Blades slide over a 60 x 60 mm opening under an infrared heater and mask the board round a package. This one is moved by a knob, and a lever drives its opposite number the other way. 200 a year.

From the opening's middle and the plate on which the blade slides, mm:

- Masking edge at x -20 in mid position; it slides 10 each way along x. The opening must stay covered behind it.
- Guides: two fixed shoulder screws, 3.5 across, 1.6 high, at x -17 and 27, y -38.
- Lever: pivot at (-37, 0), with a 2.5 pin at radius 38 toward -y.
- Knob: an M3 x 5 thumb screw through the housing's 1.5 wall, inner face at y -56.5, at x -22, height 9.5. It clamps the blade to that wall.
- Several hundred degrees, unlubricated, bright.
- Beyond x -20, everything from y -31 upward stays free for the other blade. So does everything above y 31 at any x, where its long leg runs.

Heat and a surface that should throw it back both point to stainless 304. Dry, this steel is apt to gall, but the blade weighs under 30 g and slides by hand with the knob loose, so the rubbing is light. At 1.5 mm it runs under the shoulder screws' heads with 0.1 mm to spare. It is cut by laser, with one tab folded up.

The blade is an L. The masking leg is 20.5 mm wide. With the edge at x -10, its back stands at -30.5 and still covers the opening. The other leg, 81 mm long and 12.5 mm wide, runs beside the opening and carries both guide slots. They lie 44 mm apart, so the blade can't skew much. Each is 23.5 x 3.7 mm: the 20 mm stroke plus the screw, with 0.2 mm of play.

The lever's pin moves on an arc and drifts 1.3 mm sideways at full stroke. Its slot therefore lies across the travel, 5.5 x 2.7 mm.

The tab reaches to the housing's wall, rises 14.5 mm and holds a clinch nut, since the sheet is too thin for a lasting M3 thread. The nut must be the hardened kind made for stainless sheet: an ordinary one is no harder than the blade and won't bite.

CAD program (FreeCAD, mm):

```python
"""Side blade."""

import math
import FreeCAD as App
import Part
from FreeCAD import Vector

SHEET = 1.5  # all housings; the inside bend radius is the same
CLINCH = {3: (4.2, 6.3, 1.5), 4: (5.4, 7.9, 2)}  # self-clinching nuts: hole, body, height

HEAD_Z, BREAK_T = 333, 5
HOOD_X = 58
HOOD_TOP = HEAD_Z - BREAK_T
ROOF_Z = HOOD_TOP - SHEET
KNOB_Z, SIDE_KNOB_Y, BLADE_TRAVEL = 291, -22, 10
SHUTTER_POST_L = 45
SHUTTER_T = 5
SHUTTER = (0, 0, ROOF_Z - SHUTTER_POST_L - SHUTTER_T)
LEVER_X = -37
LEVER_ARM = 38
LEVER_PIN = 2.5
BLADE_GUIDES = (-17, 27)


def prism(corners, height):
    """Extrudes an outline of corners (x, y) up from z = 0."""
    points = [Vector(x, y, 0) for x, y in corners]
    return Part.Face(Part.makePolygon(points + points[:1])).extrude(Vector(0, 0, height))


def folded(path, start, end, thickness=SHEET):
    """A strip of sheet folded once along a path of three (y, z), down and then towards +y, the inside radius one thickness."""
    (y0, top), (_, foot), (y1, _) = path
    bend_y, bend_z = y0 + 2 * thickness, foot + 2 * thickness

    def at(y, z):
        return Vector(start, y, z)

    def bend(radius):
        d = radius * math.sqrt(0.5)
        return Part.Arc(at(bend_y - radius, bend_z), at(bend_y - d, bend_z - d), at(bend_y, bend_z - radius)).toShape()

    outline = Part.Wire([
        Part.makeLine(at(y0, top), at(y0, bend_z)),
        bend(2 * thickness),
        Part.makeLine(at(bend_y, foot), at(y1, foot)),
        Part.makeLine(at(y1, foot), at(y1, foot + thickness)),
        Part.makeLine(at(y1, foot + thickness), at(bend_y, foot + thickness)),
        bend(thickness),
        Part.makeLine(at(y0 + thickness, bend_z), at(y0 + thickness, top)),
        Part.makeLine(at(y0 + thickness, top), at(y0, top)),
    ])
    return Part.Face(outline).extrude(Vector(end - start, 0, 0))


def slot(x, y, length, width, depth, turn=0):
    """A round-ended slot, up from z = 0."""
    r = width / 2
    h = length / 2 - r
    outline = Part.Wire([
        Part.makeLine(Vector(-h, -r, 0), Vector(h, -r, 0)),
        Part.Arc(Vector(h, -r, 0), Vector(h + r, 0, 0), Vector(h, r, 0)).toShape(),
        Part.makeLine(Vector(h, r, 0), Vector(-h, r, 0)),
        Part.Arc(Vector(-h, r, 0), Vector(-h - r, 0, 0), Vector(-h, -r, 0)).toShape(),
    ])
    cutter = Part.Face(outline).extrude(Vector(0, 0, depth))
    cutter.Placement = App.Placement(Vector(x, y, 0), App.Rotation(Vector(0, 0, 1), turn))
    return cutter


tab_x = SIDE_KNOB_Y
wall = HOOD_X - SHEET
rise = KNOB_Z + 5 - SHUTTER[2] - SHUTTER_T

piece = prism([(-40.5, -44), (40.5, -44), (40.5, -31.5), (-20, -31.5), (-20, 31), (-40.5, 31)], SHEET)
tab = folded([(-wall, rise), (-wall, 0), (-42, 0)], tab_x - 6, tab_x + 6)
piece = piece.fuse(tab).removeSplitter()

cutters = [Part.makeCylinder(CLINCH[3][0] / 2, SHEET, Vector(tab_x, -wall, rise - 5), Vector(0, 1, 0))]
cutters += [slot(x, -LEVER_ARM, 2 * BLADE_TRAVEL + 3.5, 3.7, SHEET) for x in BLADE_GUIDES]
cutters.append(slot(LEVER_X, 0.7 - LEVER_ARM, 5.5, LEVER_PIN + 0.2, SHEET, 90))
piece = piece.cut(cutters)

result = piece
Part.show(result)
```
